The floor plate of a 1.0 kg quadcopter carries, in mm from its centre with the nose toward −y: 47 g motors at (±83, ±70), each on four M3 screws on a 16 circle and pulling 12 N; feet at (±150, ±70), M3 screws 12 either side along y, 45 N each; M4 posts at (±132.5, ±20.5), (±132.5, ±119.5), (±32.5, ±122.5) and (±23, ±141); M3 posts at (±48.5, 0); central M3 board squares of 30.5 and 52; a transmitter's M2 square of 20 at y 70; M3 screws for camera (±5, −128.5), battery tray (±22, ±33.5) and antenna holder (±5.5, 131); and tail-plate tabs, 20 x 2, at (±17, 123.5). Its rim must keep walls off 127 mm propellers. A battery slides along x under the middle, so screw heads there must lie flush; its foam pad, 80 x 32, is glued to the underside at (−1.6, 0). A supply plug, 27 x 8.2, and its two leads pass down through the plate at (0, 33.5), and a 4 mm antenna stem at (−9.5, 95). Cable ties hold wires at (±53.3, ±40.3) and (0, ±92). Hover shakes the plate at 208 to 226 Hz; 300 a year are needed, under 140 g each.

Stiffness under the motors and the mass limit pull against each other. I use 2.5 mm 7075-T6, milled from sheet and anodised, and pocket it from below to 0.5 mm floors with 0.8 mm rims. I estimate 126 g.

Each motor sits on a pad of 24 mm radius, held by four 8.5 mm spokes in a ring 7 mm wide. The spoke to the outer post nearest the waist stays solid. While the other three keep the pad level, it gives 12EI/L³ = 134 N/mm over 41.5 mm, or 269 Hz with 47 g on rigid rings. That does not yet prove the plate clear of the hover band: the pocketed rings have a third of this spoke's I (3.8 against 11.1 mm⁴) and give too, and 95 N/mm at the motor is already 226 Hz. Tap a motor on the first built frame before the batch is milled; if it rings near the hover band, leave the rings solid beside that post, for which 14 g are free.

The plate also keeps its full thickness under posts and screws, and in beams from the waist posts. The ring widens to a 36 x 12.5 mm pad at each foot. Screws over the battery are countersunk from below, and those for feet and tray from above. The tail tabs get slots 2.3 mm wide. Milling takes two set-ups; pocket corners have a 1.6 mm radius.

CAD program (build123d, mm):

```python
"""Lower plate."""

from math import cos, dist, radians, sin, sqrt
from build123d import *

MOTOR_X, MOTOR_Y = 83, 70
LOWER_T = 2.5
RING_OUT_R = 72.5
RING_POST_R = 70
LUG_R = 6
WAIST_POST_X = 48.5
INNER_POST, END_POST = (32.5, 122.5), (23, 141)
END_Y, TAB_X, NOTCH_X = 148, 32, 14
M2_CLEAR = 2.4
M3_CLEAR = 3.4
M4_CLEAR = 4.3
COUNTERSINK_D = 6.72  # ISO 10642 M3
CORNER_R, VENT_R, BLEND_R, SIDE_NOTCH_R = 2, 1.6, 10, 4
VENTS = [
    [(4.5, 35), (15.5, 42), (12.5, 53), (4.5, 49.5)],
    [(4.5, 56), (11.5, 59), (11.5, 76), (4.5, 76)],
    [(4.5, 84), (11.5, 85), (18.5, 104), (4.5, 100)],
]
LOWER_IN_R, SPOKE_W, PAD_R = 65.5, 8.5, 24
PAD_SLOTS, PAD_SLOT_R, PAD_SLOT_W, PAD_SLOT_ARC = 8, 18, 4.4, 21
SHAFT_ACCESS_D = 8
LOWER_NOTCH_Y, LOWER_NOTCH_R = 137, 8
LEAD_WINDOW = (29, 9)  # passes the supply plug and its two leads
BELLY_WINDOW = [(20, -13), (40, -5), (40, 5), (20, 13)]  # over the battery
MIDDLE_WINDOW = (18, 42)  # under the speed controller
SPINE_WINDOWS = {-113: (22, 10), -29: (22, 8.5), 48: (20, 11), 70: (13, 20), 115: (22, 15)}  # by their y; behind the camera, under harness, capacitors and transmitter, and in the tail
TAIL_X = 17
TAIL_TAB_Y = 123.5
TAIL_TAB_L = 20
TAIL_SLOT_W = 2.3
POCKET_FLOOR, POCKET_RIM, POCKET_R, POCKET_LEAST = 0.5, 0.8, 1.6, 3  # the last is the least area that the cutter's centre is sent into
LAND_R, SMALL_LAND_R, TIE_LAND_R = 4.3, 3.3, 2.5  # full thickness at posts and countersinks, at small screws, and under cable ties
PAD_LAND_R = 27
LUG_LAND_R = 6
PAD_POCKET_R, PAD_POCKET_ARC = 13.2, 56
BEAM_W, BEAM_X, BEAM_ROOT = 6, 58, (37, 24)  # solid from each waist post outward, and to the roots of the inner spokes
STAY_W, NOTCH_STAY, STAY_END = 2, ((109, 0), (107, 9)), (39, 114)  # solid behind the side notches, and from the inner posts into their spokes
FOOT_X = 150
FOOT_L = 36
FOOT_W = 12.5
FOOT_SCREW_Y = 12
MOUNT_R = 16 / 2  # the 16 x 16 M3 motor pattern: opposite threads are 16 mm apart
TIE_AT = 42
SIGNAL_TIE_Y = 92
PIVOT_Y = -128.5
CRADLE_SCREW_X = 5
STACK_PITCH = 30.5
SUPPLY_Y = 33.5
FC_PITCH = 52
VTX_Y = 70
VTX_PITCH = 20
BAR_Y = 131
HOLDER_SCREW_X = 5.5
TRAY_SCREW_X = 22
SIDES = (1, -1)


def polar(r, angle):
    return r * cos(radians(angle)), r * sin(radians(angle))


def quartered(*points):
    """The points and their mirror images about both axes."""
    return list(dict.fromkeys((sx * x, sy * y) for x, y in points for sx in SIDES for sy in SIDES))


MOTORS = quartered((MOTOR_X, MOTOR_Y))
RING_POSTS = quartered(*[(MOTOR_X + x, MOTOR_Y + y) for x, y in (polar(RING_POST_R, 45), polar(RING_POST_R, -45))])
END_POSTS, WAIST_POSTS = quartered(END_POST, INNER_POST), quartered((WAIST_POST_X, 0))
POSTS = RING_POSTS + END_POSTS
FEET = quartered((FOOT_X, MOTOR_Y))
FOOT_SCREWS = [(x, y + s * FOOT_SCREW_Y) for x, y in FEET for s in SIDES]
MOTOR_SCREWS = [(x + dx, y + dy) for x, y in MOTORS for dx, dy in (polar(MOUNT_R, a) for a in range(0, 360, 90))]
STACK_SCREWS = quartered((STACK_PITCH / 2, STACK_PITCH / 2))
FC_SCREWS = quartered((FC_PITCH / 2, FC_PITCH / 2))
BAY_SCREWS = STACK_SCREWS + WAIST_POSTS  # their heads face the battery and its way in
VTX_SCREWS = [(x, VTX_Y + y) for x, y in quartered((VTX_PITCH / 2, VTX_PITCH / 2))]
CRADLE_SCREWS = [(s * CRADLE_SCREW_X, PIVOT_Y) for s in SIDES]
TRAY_SCREWS = quartered((TRAY_SCREW_X, SUPPLY_Y))
HOLDER_SCREWS = [(s * HOLDER_SCREW_X, BAR_Y) for s in SIDES]
TAIL_SLOTS = [(s * TAIL_X, TAIL_TAB_Y) for s in SIDES]
SIDE_POST, WAIST_POST = RING_POSTS[4], WAIST_POSTS[0]
TIES = quartered((MOTOR_X - TIE_AT / sqrt(2), MOTOR_Y - TIE_AT / sqrt(2)), (0, SIGNAL_TIE_Y))
WAIST_BEAM = (BEAM_W, WAIST_POST, (BEAM_X, 0))
END_RIBS = [(POCKET_RIM, INNER_POST, (0, INNER_POST[1])), (POCKET_RIM, INNER_POST, END_POST), (POCKET_RIM, (TAIL_X, VENTS[2][2][1]), (TAIL_X, END_Y))]


def corners(sketch, where=lambda v: True):
    """The vertices at which an outline has a kink."""
    ends = [(tuple(e.position_at(t)), e.tangent_at(t)) for e in sketch.edges() for t in (0, 1)]
    kinks = []
    for v in filter(where, sketch.vertices()):
        one, other = (way for point, way in ends if dist(point, (v.X, v.Y, v.Z)) < 1e-4)
        if one.cross(other).length > 0.02:
            kinks.append(v)
    return kinks


def vents(rows, sides):
    with BuildSketch(mode=Mode.PRIVATE) as cut:
        for row in rows:
            for sy in sides:
                for sx in SIDES:
                    Polygon(*[(sx * x, sy * y) for x, y in row][:: sx * sy], align=None)
        fillet(cut.vertices(), VENT_R)
    return cut.sketch


def pockets(outline, lands, ribs):
    """All of the outline but its rims, the lands (radius, places) and the ribs (width, from, to), which stand in all four quarters."""
    with BuildSketch(mode=Mode.PRIVATE) as core:
        add(Face(outline.face().outer_wire().offset_2d(-POCKET_RIM - POCKET_R)))
        add([Face(window.offset_2d(POCKET_RIM + POCKET_R)) for window in outline.face().inner_wires()], mode=Mode.SUBTRACT)
        for radius, places in lands:
            with Locations(*places):
                Circle(radius + POCKET_R, mode=Mode.SUBTRACT)
        for width, (x0, y0), (x1, y1) in ribs:
            for sx, sy in quartered((1, 1)):
                SlotCenterPoint((sx * (x0 + x1) / 2, sy * (y0 + y1) / 2), (sx * x1, sy * y1), width + 2 * POCKET_R, mode=Mode.SUBTRACT)
    with BuildSketch(mode=Mode.PRIVATE) as rounded:
        offset(core.faces().filter_by(lambda f: f.area > POCKET_LEAST), amount=POCKET_R)
    return rounded.sketch


def lower_windows():
    """The openings of one lower ring, about its motor, with the foot's pad at +x."""
    with BuildSketch(mode=Mode.PRIVATE) as windows:
        Circle(LOWER_IN_R)
        Circle(PAD_R, mode=Mode.SUBTRACT)
        for angle in (45, -45):
            Rectangle(2 * RING_OUT_R, SPOKE_W, rotation=angle, mode=Mode.SUBTRACT)
        with Locations((FOOT_X - MOTOR_X, 0)):
            SlotOverall(FOOT_L, FOOT_W, rotation=90, mode=Mode.SUBTRACT)
        fillet(corners(windows), 1.5 * CORNER_R)
        for k in range(PAD_SLOTS):
            SlotArc(Edge.make_circle(PAD_SLOT_R, start_angle=-PAD_SLOT_ARC / 2, end_angle=PAD_SLOT_ARC / 2), PAD_SLOT_W, rotation=(k + 0.5) * 360 / PAD_SLOTS)
        Circle(SHAFT_ACCESS_D / 2)
    return windows.sketch


with BuildPart() as plate:
    with BuildSketch() as outline:
        with Locations(*MOTORS):
            Circle(RING_OUT_R)
        Rectangle(2 * MOTOR_X, 2 * MOTOR_Y)
        Rectangle(2 * TAB_X, 2 * END_Y)
        fillet(corners(outline, lambda v: abs(v.Y) < 1), SIDE_NOTCH_R)
        fillet(corners(outline, lambda v: abs(v.Y) < END_Y - 1), BLEND_R)
        with Locations(*RING_POSTS):
            Circle(LUG_R)
        with Locations(*FEET):
            SlotOverall(FOOT_L, FOOT_W, rotation=90)
        with Locations(*quartered((0, LOWER_NOTCH_Y + NOTCH_X))):
            RectangleRounded(2 * NOTCH_X, 2 * NOTCH_X, LOWER_NOTCH_R, mode=Mode.SUBTRACT)
        fillet(corners(outline), CORNER_R)
        windows = lower_windows()
        for x, y in MOTORS:
            with Locations((x, y)):
                add(windows, rotation=0 if x > 0 else 180, mode=Mode.SUBTRACT)
        add(vents(VENTS, [-1]), mode=Mode.SUBTRACT)
        add(vents(VENTS[2:], [1]), mode=Mode.SUBTRACT)  # the video transmitter lies in front of these
        add(vents([BELLY_WINDOW], [1]), mode=Mode.SUBTRACT)
        RectangleRounded(*MIDDLE_WINDOW, 2 * CORNER_R, mode=Mode.SUBTRACT)
        for y, size in SPINE_WINDOWS.items():
            with Locations((0, y)):
                RectangleRounded(*size, 2 * CORNER_R, mode=Mode.SUBTRACT)
        with Locations((0, SUPPLY_Y)):
            RectangleRounded(*LEAD_WINDOW, CORNER_R, mode=Mode.SUBTRACT)
        with Locations(*TAIL_SLOTS):
            SlotCenterToCenter(TAIL_TAB_L, TAIL_SLOT_W, rotation=90, mode=Mode.SUBTRACT)
    extrude(amount=LOWER_T)
    with BuildSketch():  # the spokes to the side posts stay solid, and so do the strips that carry the battery pad
        lands = [(PAD_LAND_R, MOTORS), (LUG_LAND_R, RING_POSTS), (LAND_R, END_POSTS + BAY_SCREWS + FOOT_SCREWS + TRAY_SCREWS),
                 (SMALL_LAND_R, FC_SCREWS + CRADLE_SCREWS + HOLDER_SCREWS + VTX_SCREWS), (TIE_LAND_R, TIES)]
        ribs = [(SPOKE_W, MOTORS[0], SIDE_POST), (SPOKE_W, INNER_POST, STAY_END), WAIST_BEAM, (BEAM_W, WAIST_POST, BEAM_ROOT),
                (BEAM_W, (STACK_PITCH / 2, 0), STACK_SCREWS[0]), (STAY_W, *NOTCH_STAY), *END_RIBS,
                (POCKET_RIM, (CRADLE_SCREW_X, INNER_POST[1]), (CRADLE_SCREW_X, END_Y))]
        add(pockets(outline.sketch, lands, ribs))
        with Locations(*MOTORS):
            with PolarLocations(0, 4):
                SlotArc(Edge.make_circle(PAD_POCKET_R, start_angle=-PAD_POCKET_ARC / 2, end_angle=PAD_POCKET_ARC / 2), 2 * POCKET_R)
    extrude(amount=LOWER_T - POCKET_FLOOR, mode=Mode.SUBTRACT)
    with Locations((0, 0, LOWER_T)):
        with Locations(*POSTS):
            Hole(M4_CLEAR / 2)
        with Locations(*MOTOR_SCREWS, *FC_SCREWS, *CRADLE_SCREWS, *HOLDER_SCREWS):
            Hole(M3_CLEAR / 2)
        with Locations(*VTX_SCREWS):
            Hole(M2_CLEAR / 2)
        with Locations(*FOOT_SCREWS, *TRAY_SCREWS):
            CounterSinkHole(M3_CLEAR / 2, COUNTERSINK_D / 2, counter_sink_angle=90)
    with Locations(*[Location((x, y, 0), (180, 0, 0)) for x, y in BAY_SCREWS]):  # flush over the battery
        CounterSinkHole(M3_CLEAR / 2, COUNTERSINK_D / 2, counter_sink_angle=90)

result = plate.part
```
